Please design one half of a kettle's S-shaped spout. It meets its mirror image on the upright plane through the kettle's axis. Distances are out from that axis and up from the standing face.

The copper body has a 53 × 35 mm upright oval hole centred 81 mm up. Its wall is 1 mm thick; the inner face is widest 84 mm up, where it lies 79 mm out, and curves upright at 129 mm radius. The only way inside is a 96 mm neck with its rim at 142 mm. An overfull kettle must run out here before it reaches that rim.

A flap, 14.5 mm wide, rests on the mouth, which slopes down outward at 28° from a rear edge 99.5 mm out and 142.5 mm up. Its hinge leaf needs a flat back, 9.5 mm wide, rising at 48°. A 10 mm brush must pass, and water must drain back. The root must stay tight if the kettle runs low over a flame. Volume: 2,000 a year.

An S-curve that also tapers is awkward as a bent tube but simple as two pressings, because a half parted in the middle plane has no undercut. I press it from 0.8 mm copper and weld it to its twin. The bore is tinned only after the spout is silver-soldered into the body, as that heat would melt the tin and the tin would spoil the joint.

The root is an open oval about 49 mm high, so nothing stops the brush there. From there the spout narrows to about 14 mm outside at the mouth, which leaves some 12 mm clear. The belly rises all the way, so nothing stays behind. The lip ends at 134.5 mm, 7.5 mm under the neck's rim.

A flange follows the inside of the wall and laps the hole by 3.5 mm all round. The spout goes in through the neck and out through the hole, and the flange gives silver solder a wide joint that outlasts a low kettle. Toward the tip the back flattens for the hinge leaf. The mouth is ground to 28° after welding.

The part in CadQuery (millimetres):

```python
"""Spout front."""

from math import copysign, cos, pi, radians, sin, sqrt
import cadquery as cq

BODY_T = 1
BELLY_R = 80
BELLY_Z = 84
WALL_ARC = 130
OUTLET_Z, OUTLET_H, OUTLET_W = 81, 53, 35
SPOUT_T, SOLDER_GAP = 0.8, 0.05
MOUTH_X, MOUTH_Z, MOUTH_SLOPE, BACK_SLOPE = 99.5, 142.5, 28, 48
SPOUT_BACK = [(70, 107.5), (78, 107), (84.5, 111), (86.5, 120.5), (89, 129.5),
              *[(MOUTH_X + k * cos(radians(BACK_SLOPE)), MOUTH_Z + k * sin(radians(BACK_SLOPE))) for k in (-8, -4, 0, 8)]]
SPOUT_BELLY = [(68, 54.5), (81, 57), (95.5, 71.5), (102, 93), (102, 110), (102.5, 122.5), (107, 131), (114.5, 134.5), (121, 136)]
ROOT_W, TIP_W, ROOT_FILLET = 38, 14, 0.6
FLANGE_LAP = 3.5  # the spout goes in from inside, and its flange lies on the wall all round the outlet
FLANGE_H, FLANGE_W, FLANGE_X = OUTLET_H + 2 * FLANGE_LAP, OUTLET_W + 2 * FLANGE_LAP, BELLY_R - BODY_T / 2
MOUTH = cq.Plane(
    origin=(MOUTH_X, 0, MOUTH_Z),
    xDir=(cos(radians(MOUTH_SLOPE)), 0, -sin(radians(MOUTH_SLOPE))),
    normal=(sin(radians(MOUTH_SLOPE)), 0, cos(radians(MOUTH_SLOPE))),
)


def arch(points):
    """A section of a pressed half, through the points and on past the seam."""
    out = cq.Vector(0, ((points[1] - points[0]).Length + (points[-1] - points[-2]).Length) / 2, 0)
    points = [points[0] + out, *points, points[-1] + out]
    curve = cq.Edge.makeSpline(points, tangents=[out * -1, out], parameters=list(range(len(points))), scale=False)
    return cq.Wire.assembleEdges([curve, cq.Edge.makeLine(points[-1], points[0])])


def spout_sections(inset):
    """Oval at the root; toward the mouth the spout narrows and its back flattens, to seat the hinge leaf."""
    lines = [cq.Edge.makeSpline([cq.Vector(x, 0, z) for x, z in points]) for points in (SPOUT_BACK, SPOUT_BELLY)]
    for f in (k / 30 for k in range(31)):
        back, belly = (line.positionAt(f) + cq.Vector(0, side, 0).cross(line.tangentAt(f)) * inset
                       for line, side in zip(lines, (1, -1)))
        half = (TIP_W + (ROOT_W - TIP_W) * (1 - f) ** 2) / 2 - inset
        points = []
        for t in (k * pi / 12 for k in range(1, 12)):
            power = 1 - 0.62 * sin(f * pi / 2) ** 2 * (t < pi / 2)
            middle = (back + belly + (back - belly) * copysign(abs(cos(t)) ** power, cos(t))) * 0.5
            points.append(middle - cq.Vector(0, half * sin(t) ** power, 0))
        yield arch([back, *points, belly])


def spout_form(inset):
    """The front half of the solid spout, blended into the inside of the wall, less inset."""
    wall_r = WALL_ARC - BODY_T - SOLDER_GAP - inset
    wall_x = BELLY_R - WALL_ARC
    end_x = wall_x + sqrt(wall_r**2 - BELLY_Z**2)
    form = (
        cq.Workplane("YZ")
        .moveTo(0, 0)
        .lineTo(end_x, 0)
        .threePointArc((wall_x + wall_r, BELLY_Z), (end_x, 2 * BELLY_Z))
        .lineTo(0, 2 * BELLY_Z)
        .close()
        .revolve(170, (0, 0, 0), (0, -1, 0))
        .union(cq.Workplane(obj=cq.Solid.makeLoft(list(spout_sections(inset)))))
        .cut(cq.Workplane("XZ", origin=(0, SPOUT_T, 0)).rect(6 * BELLY_R, 6 * BELLY_R).extrude(-2 * BELLY_R))
    )
    flange_side = cq.Vertex.makeVertex(BELLY_R, -FLANGE_W / 2, OUTLET_Z)
    root = min(form.edges().vals(), key=lambda e: e.distance(flange_side))
    return form.newObject([root]).fillet(ROOT_FILLET + inset)


def make_spout_front():
    outside, inside = spout_form(0), spout_form(SPOUT_T)
    around_flange = (
        cq.Workplane("YZ", origin=(FLANGE_X, 0, OUTLET_Z))
        .circle(2 * BELLY_R)
        .ellipse(FLANGE_W / 2, FLANGE_H / 2)
        .extrude(-2 * BELLY_R)
    )
    return (
        outside
        .cut(around_flange)
        .cut(cq.Workplane("XZ").rect(6 * BELLY_R, 6 * BELLY_R).extrude(-2 * BELLY_R))
        .cut(cq.Workplane(MOUTH).rect(BELLY_R, BELLY_R).extrude(BELLY_R))
        .cut(inside)
    )


result = make_spout_front()
```
